- Short length of pipe that joins a tee to a mains flange in a chilled water manifold.
- Datum: floor of the tee's socket.
- Tee: wrought copper, socket 80.1 mm across and 25 mm deep.
- Flange: cast brass, socket 80.2 mm across and 34 mm deep. Its floor is 62 mm from the datum, facing the tee.
- Both joints are silver brazed.
- Carries 540 l/min of water or water-glycol at 7 to 13 °C; speed at most 2 m/s.
- 10.35 bar working pressure, 15 bar proof test. The mains are carried by the room, not by this joint.
- 1,200 a year.

Copper brazes well to both the copper tee and the brass flange, and stands water and glycol without a lining. Stock tube of 80 mm fits the sockets with 0.05 and 0.1 mm all round, which the braze fills by capillary action.

The wall is 2 mm. A 2.5 mm wall would leave a 75 mm bore, which carries 540 l/min at 2.04 m/s, 2% over the limit of 2 m/s; the 76 mm bore carries it at 1.98 m/s. Brazing softens the tube, so the stress has to be low: 1.5 × 76 / (2 × 2) = 28.5 MPa at the proof test, under the 41 MPa usually allowed for soft copper tube, and 19.7 MPa in service. Beyond their socket floors the tee and the flange have 75 mm bores; their designers are asked for 76 mm, so that the speed holds there too and no edge stands in the flow.

The length is 62 mm, so the tube stands on both socket floors and sets the flange's distance without a gauge. Only 3 mm of it stays visible between the sockets. The cut must be square, since any error tilts the flange.

It is sawn from the tube and deburred. Nothing else is machined.

The model, in FreeCAD:

```python
"""Riser stub. z = 0 lies on the axis of the tee's branch; the floor of the tee's socket, the brief's datum, is at z = 42."""

import FreeCAD as App
import Part
from FreeCAD import Vector

RISER = 80
TUBE_WALL = 2  # leaves a bore that keeps the water under 2 m/s
RISER_BORE = RISER - 2 * TUBE_WALL
TEE_STOP = 42
SOCKET_STOP = 4
FLANGE_UP = 108  # from a header's axis to the flange's face

d = RISER
bore = RISER_BORE
start = TEE_STOP
end = FLANGE_UP - SOCKET_STOP

base = Vector(0, 0, start)
outer = Part.makeCylinder(d / 2, end - start, base)
inner = Part.makeCylinder(bore / 2, end - start, base)

result = outer.cut(inner)
Part.show(result)
```
